- Keeps water that runs down a robot's hood from getting in behind the cover shells below it.
- Datum: centre of the machine's round front, y rearward, at the level of the shells' top edge.
- The hood's sides are flat there, 237.8 mm from the middle. Its back is at y 535, with corners of 98 mm radius.
- The shells' top edges surround it. The gap to the hood is 5.1 mm at the rear and toward the front, and grows to 10.7 mm halfway along the crowned sides. Below the edge the shells' inner faces slope outward, by 0.8 mm for each mm down.
- From y −29 forward, another seal takes over.
- The front shell, which reaches back to y 38, comes off forward for service, and the others sideways and rearward. All must go back without tucking the seal under.
- Splash and cleaning water, no pressure.
- 200 a year.

The gap changes from 5.1 to 10.7 mm, so a bought strip of even width would be crushed at the corners or loose at the sides. I cut the seal to the shape of the gap instead: a horseshoe, open to the front, laser cut in one piece from soft closed-cell foam sheet, which doesn't soak up water. There is no joint at the rear, where water collects.

All round it is 2.5 mm wider than the gap. The shells touch only its upper 3 mm, as their inner faces slope outward, and squeeze it most at their top edge: from 7.6 to 5.1 mm where it is narrowest, and from 13.2 to 10.7 at the sides. That is enough to follow the scatter of formed covers, and still light enough for thin shells to close by hand.

It is 6 mm high and glued to the hood, so it stays in place when a shell comes off. Its top lies level with the shells' edge, and the shells press on it from the side as they are pushed home. The front and rear shells also slide along its sides for the last 50 mm or so, but the crown lets them close on it gradually.

The part in CadQuery (millimetres):

```python
"""Hood seal. A horseshoe of foam on the hood, which the shells' top edges squeeze. Here z counts from the floor, and those edges lie at z = 827."""

from math import cos, hypot, radians, sin, tan
import cadquery as cq

SIDE_END = 430  # the sides run to here
FLARE = 3  # the sides are slightly crowned, which gives the front and rear covers their draft
CORNER_X = 140  # centre of the rear corners
WALL = 4  # formed covers
BEVEL_Z, BEVEL_R = 812, 260
SHOULDER_Z, SHOULDER_R = 827, 248
VISOR_R = 241
VISOR_DRAFT = 5.5
VISOR_WALL = 2.4
VISOR_END = -4  # along the roof
BOND_T = 0.8
HOOD_IN = VISOR_WALL + BOND_T
SEAL_T = 6
SEAL_LAP = 2.5
ROOF_Z, ROOF_FALL = 970, 10  # height at y = 0


def visor_r(z):
    return VISOR_R - (z - SHOULDER_Z) * tan(radians(VISOR_DRAFT))


def hood_r(z):
    return visor_r(z) - HOOD_IN


CORNER = cq.Vector(CORNER_X * cos(radians(FLARE)), SIDE_END + CORNER_X * sin(radians(FLARE)))


def hood_plan(r, height):
    length = CORNER.y + r - CORNER_X
    return (
        cq.Workplane("XY")
        .box(2 * r, length, height, centered=(True, False, False))
        .edges("|Z and >Y")
        .fillet(r - CORNER_X)
        .union(cq.Workplane("XY").circle(r).extrude(height))
    )


SHELL_LIP_R = SHOULDER_R - WALL * hypot(1, (BEVEL_R - SHOULDER_R) / (SHOULDER_Z - BEVEL_Z))  # inside the shells' top edge
VISOR_BACK = (VISOR_END - (ROOF_Z - SHOULDER_Z) * sin(radians(ROOF_FALL))) / cos(radians(ROOF_FALL))  # y of the visor's end there

r, hood = SHELL_LIP_R + SEAL_LAP, hood_r(SHOULDER_Z)
side_x, side_y = r * cos(radians(FLARE)), r * sin(radians(FLARE))
back = CORNER.y + r - CORNER_X

seal = (
    cq.Workplane("XY")
    .moveTo(0, -r)
    .threePointArc((r * cos(radians(45)), -r * sin(radians(45))), (side_x, -side_y))  # nose
    .tangentArcPoint((side_x, SIDE_END + side_y), relative=False)  # crowned side
    .tangentArcPoint((CORNER.x, back), relative=False)  # rear corner
    .lineTo(0, back)
    .close()
    .extrude(SEAL_T)
    .mirror("YZ", union=True)
)
front = (
    cq.Workplane("XY")
    .box(2 * (r + 1), VISOR_BACK + r + 1, SEAL_T, centered=(True, False, False))
    .translate((0, -r - 1, 0))
)

result = seal.cut(hood_plan(hood, SEAL_T)).cut(front).translate((0, 0, SHOULDER_Z - SEAL_T))
```
